- Joins the hand lever on a pressure chamber's lid to a cross pin that hooks under the chamber's flange. It turns 90° to latch.
- Datum: top face of the lid on the latch axis, z up.
- Bronze bush in the lid: 12 mm bore with 0.4 mm chamfers, from z = -9 to the top of its flange at z = 3.
- Below the lid it passes a 20 mm hole in the flange, whose underside is at z = -20.1. A closed cup ends the space at z = -31.9.
- Cross pin: 5 mm diameter, 40 mm long, axis at z = -22.6, parallel to the lever's grip.
- The lever is resin, cast round the upper end. Its underside recess is 26 mm wide and ends at z = 6; its top is at z = 32.
- Load: 940 N pull between pin and bush under pressure, and 60 N on the lever at 96 mm, or 5.8 N m.
- It must stay in the lid when the lid swings open.
- Solvent vapour and wax. 400 a year.

The shaft is round but for a knurl, so it is turned and knurled from stainless bar and then cross-drilled. Stainless resists solvent vapour and can be scraped clean of wax.

The journal is 11.94 mm, 0.06 mm under the bush's bore. A 20 mm collar above it rests on the bush and takes the 940 N: over (20² - 12.8²) × π/4 = 185 mm² that is 5.1 MPa on the bronze. On the other side of the bush a groove for a 12 mm circlip keeps the shaft in the open lid.

The weakest section is at the 5 mm cross hole, where about 54 mm² remain: 940 / 54 = 17 MPa. The lever adds 5,760 / (0.196 × 11.5³) = 19 MPa of shear at the groove. The pin presses on the lower side of its hole, so the shaft runs on 4.9 mm below it and ends 1.9 mm above the cup's floor.

The 12 mm head rises 18 mm above the collar into the lever, under 8 mm of resin. On a plain head only the resin's bond would hold the lever, at 5,760 / (2π × 6² × 17) = 1.5 MPa of shear, and the lever could slip round or pull off. So the head has a straight knurl of 1 mm pitch over 15 mm of its length: 36 grooves, 0.82 mm wide and 0.4 mm deep. To slip round, the lever would have to shear off the resin in them, which the load stresses to only 5,760 / (6 × 36 × 0.82 × 15) = 2.2 MPa. The grooves stop 1 mm short of the head's chamfer, so the resin in them also keeps the lever from pulling off. Both ends are chamfered.

The part in build123d (millimetres):

```python
"""Latch shaft."""

from build123d import *

PLATE_T = 9.53
LID_GAP = 1
LID_TOP = LID_GAP + PLATE_T
CROSS_D = 5
CLIP_GROOVE = (11.5, 1.1, -10.7)
KNURL = (36, 0.6, 7, 15)  # number of V grooves, width of their flanks, start and length
CROSS_Z = -LID_TOP - PLATE_T - CROSS_D / 2  # the latch pin lies against the underside of the flange
X = Vector(1, 0, 0)
CUT = Mode.SUBTRACT


def pegs(points, way, d, length, mode=Mode.ADD):
    with Locations(*[Plane(p, z_dir=way).location for p in points]):
        Cylinder(d / 2, length, align=(Align.CENTER, Align.CENTER, Align.MIN), mode=mode)


def holes(points, way, d, depth):
    pegs(points, way, d, depth, CUT)


def turned(profile, mode=Mode.ADD):
    """Revolves (radius, z) corners about Z."""
    with BuildSketch(Plane.XZ) as section:
        Polygon(*profile, align=None)
    revolve(section.sketch, Axis.Z, mode=mode)


LATCH_PROFILE = [(0, -30), (5, -30), (5.97, -29), (5.97, 3), (10, 3), (10, 6), (6, 6), (6, 23), (5, 24), (0, 24)]

d, width, z = CLIP_GROOVE
with BuildPart() as shaft:
    turned(LATCH_PROFILE)
    turned([(d / 2, z), (7, z), (7, z + width), (d / 2, z + width)], CUT)
    holes([(-8, 0, CROSS_Z)], X, CROSS_D, 16)
    count, flank, start, length = KNURL
    with BuildSketch(Plane.XY.offset(start)) as grooves:  # closed at both ends, they hold the cast lever against turning and pulling off
        with PolarLocations(6, count):
            Rectangle(flank, flank, rotation=45)
    extrude(grooves.sketch, length, mode=CUT)

result = shaft.part
```
